An unmanned helicopter needs a wall between its fuel tank and its petrol engine, 20 a year, standing across the frame against a 25 mm cross member centred 431 mm above the ground, with two top rails ending on it at 820 mm height and 175 mm either side of the centreline. A 126 mm clutch turns through the wall at 758 mm height and is lowered in from above with the engine; four cable grommets need 30 mm holes at 122 mm either side, at 700 and 799 mm height, and two sloping stays 3 mm thick cross the plane at 161 mm either side, each filling 35 mm of height around 674 mm. Keel tubes and struts occupy everything outside 162 mm up to 511 mm height, the shell's inside is about 320 mm from the centreline, and the wall must stand up to a fuel fire.

A fuel fire melts aluminium, so I use steel: DC01 sheet, 0.8 mm thick, which keeps the wall to a little over 1 kg. It carries no load of its own and is welded to the cross member and the rails.

One flat laser-cut blank does everything. Below 522 mm it is 316 mm wide, to pass between keel tubes and struts. Above them it widens to 540 mm, which still leaves about 50 mm of air to the shell on each side. The clutch gets a slot 132 mm wide, open at the top so that the engine can be lowered in, with a round bottom that keeps about 3 mm of air round the drum. The stays pass through slits of 3.2 x 36 mm. The sheet is large and limp, so its edges are brushed rather than tumbled, and it is painted after welding.

CAD program (OpenSCAD, mm):

```openscad
// Firewall. The clutch is lowered into its slot. The sheet is drawn lying flat: x runs across from the centreline, y is the height above the ground, z the thickness.

$fn = 180;

GEAR_Z = 900;
CRANK_Z = 758;
CASE_FOOT = -64;
TUBE = 25;
RAIL_Y = 175;
KEEL_Z = 431;
CROSS_X = [-412.5, -210, 130, 262.5, 505];
ENGINE_POST_X = [335, 545];
DECK_T = 4;
FIREWALL_T = 0.8;
STAY_T = 3;
// from the front engine post, through a slot in the firewall, to the top rail
ENGINE_STAY_Z = 555;
ENGINE_STAY_X = 145;
STAY_SLOT = [3.2, 36];
// the looms pass through the deck's ribs and the firewall
LOOM_Y = 122;
LOOM_Z = 799;
FIREWALL_LOOM_Z = 700;
GROMMET_D = 30;
HALF = TUBE / 2;
DECK_Z = GEAR_Z + CASE_FOOT;
RAIL_Z = DECK_Z - DECK_T - HALF;
FIREWALL_X = CROSS_X[3] - HALF - FIREWALL_T;
eps = 0.1;

function unit(v) = v / norm(v);

// The points of an arc of radius r that rounds the corner b between a and c.
function arc(a, b, c, r) =
    let (
        u = unit(a - b),
        v = unit(c - b),
        h = acos(u * v) / 2,
        centre = b + unit(u + v) * r / sin(h),
        from = b + u * r / tan(h) - centre,
        start = atan2(from.y, from.x),
        sweep = (180 - 2 * h) * sign(cross(b - a, c - b)),
        steps = ceil($fn * abs(sweep) / 360)
    )
    [for (i = [0:steps])
        let (t = start + sweep * i / steps)
        centre + r * [cos(t), sin(t)]];

// A polygon; the third number at a corner rounds it to that radius.
module outline(corners) {
    n = len(corners);
    xy = [for (p = corners) [p[0], p[1]]];
    polygon([for (i = [0:n - 1])
        each corners[i][2] > 0
            ? arc(xy[(i + n - 1) % n], xy[i], xy[(i + 1) % n], corners[i][2])
            : [xy[i]]]);
}

module loom_holes(heights) {
    for (y = [-LOOM_Y, LOOM_Y], z = heights)
        translate([y, z, -eps])
            cylinder(d = GROMMET_D, h = FIREWALL_T + 2 * eps);
}

ENGINE_STAY = [ENGINE_STAY_X - ENGINE_POST_X[0], 0, RAIL_Z - ENGINE_STAY_Z];
ENGINE_STAY_Y = RAIL_Y - HALF - STAY_T / 2;

half = [
    [158, KEEL_Z - 8, 0],
    [158, 522, 6],
    [270, 560, 30],
    [270, 850, 60],
    [66, 850, 6],
    [66, CRANK_Z - 66, 64]
];
other_half = [for (i = [len(half) - 1:-1:0]) [-half[i][0], half[i][1], half[i][2]]];
crossing = ENGINE_STAY_Z + (FIREWALL_X + FIREWALL_T / 2 - ENGINE_POST_X[0]) * ENGINE_STAY.z / ENGINE_STAY.x;

module slots() {
    for (y = [-ENGINE_STAY_Y, ENGINE_STAY_Y])
        translate([y, crossing, FIREWALL_T / 2])
            cube([STAY_SLOT[0], STAY_SLOT[1], FIREWALL_T + 2 * eps], center = true);
}

difference() {
    linear_extrude(FIREWALL_T)
        outline(concat(half, other_half));
    loom_holes([LOOM_Z, FIREWALL_LOOM_Z]);
    slots();
}
```
